A toothed belt ends on a moving saddle, and this piece holds one end down. There are two per machine, 1,200 a year.

The belt is 30 wide, polyurethane with steel cords, and 1.74 thick between its teeth. Its teeth lie in eight grooves at 5 mm pitch across a ridge 30.5 wide. The ridge stands 2.5 above a flat floor, between walls 44 apart. The floor has four M3 through threads, 37 apart across the belt and 25 along it; the metal there is 10.4 thick. The other belt end, with a cap of its own, meets this one 20.5 from the middle of the screws and 20 from the middle of the grooves.

The belt always pulls, with up to 765 N, and its pull rises and falls at every stroke. Its teeth must not climb out, and its edges must not be cut. Above the floor, 18 mm is free, screw heads included.

The grooves take the 765 N; the cap only has to stop the teeth from climbing. It should therefore press the belt by a set amount that doesn't depend on how hard someone turns the screws.

I let it stand on the floor at both sides and span the belt with a channel 4.1 deep. Ridge and belt measure 2.5 + 1.74 = 4.24, so the back is squeezed by 0.14 once the feet touch. The channel is 30.7 wide, 0.1 clear of the ridge on each side, which centres the cap.

It is 40 long to cover all eight teeth, and 43.4 wide to drop between the walls. At 9 high, 4.9 remains over the belt. The M3 screws pass through plain 3.4 holes in the feet.

It is milled from 6061-T6 from above, then turned over for the channel. The channel's edges are chamfered and the piece is tumbled, so nothing sharp meets the belt.

The model, in CadQuery:

```python
"""Clamp cap."""

import cadquery as cq

CLEARANCE = {3: 3.4, 4: 4.5, 5: 5.5, 6: 6.6}
EDGE = 0.5  # chamfer on machined edges
BELT_PITCH = 5
BELT_W = 30
BELT_BACK, BELT_LAND = 1.17, 0.57  # outside and inside the pitch line
CLAMP_TEETH = 8
CLAMP_EDGE = 0.3
CLAMP_L, CLAMP_W, CLAMP_CAP_H = CLAMP_TEETH * BELT_PITCH, 43.4, 9
RIDGE_W = BELT_W + 0.5
RIDGE_H = 2.5
CLAMP_PLAY = 0.2
CLAMP_SQUEEZE = 0.14
CLAMP_CHANNEL_W, CLAMP_CHANNEL_DEPTH = RIDGE_W + CLAMP_PLAY, RIDGE_H + BELT_LAND + BELT_BACK - CLAMP_SQUEEZE
CLAMP_SCREW_X, CLAMP_SCREW_Y = 18.5, 12.5
SIDES = (-1, 1)
CLAMP_SCREW_SPOTS = [(side * CLAMP_SCREW_X, end * CLAMP_SCREW_Y) for side in SIDES for end in SIDES]
UP = (True, True, False)

channel = cq.Workplane("XY").box(CLAMP_CHANNEL_W, CLAMP_L, CLAMP_CHANNEL_DEPTH, centered=UP)

cap = (
    cq.Workplane("XY")
    .box(CLAMP_W, CLAMP_L, CLAMP_CAP_H, centered=UP)
    .faces(">Z")
    .edges()
    .chamfer(EDGE)
    .cut(channel)
    .edges("|Y")
    .edges("<Z")
    .chamfer(CLAMP_EDGE)
    .faces(">Z")
    .workplane(origin=(0, 0, CLAMP_CAP_H))
    .pushPoints(CLAMP_SCREW_SPOTS)
    .hole(CLEARANCE[3])
)

result = cap
```
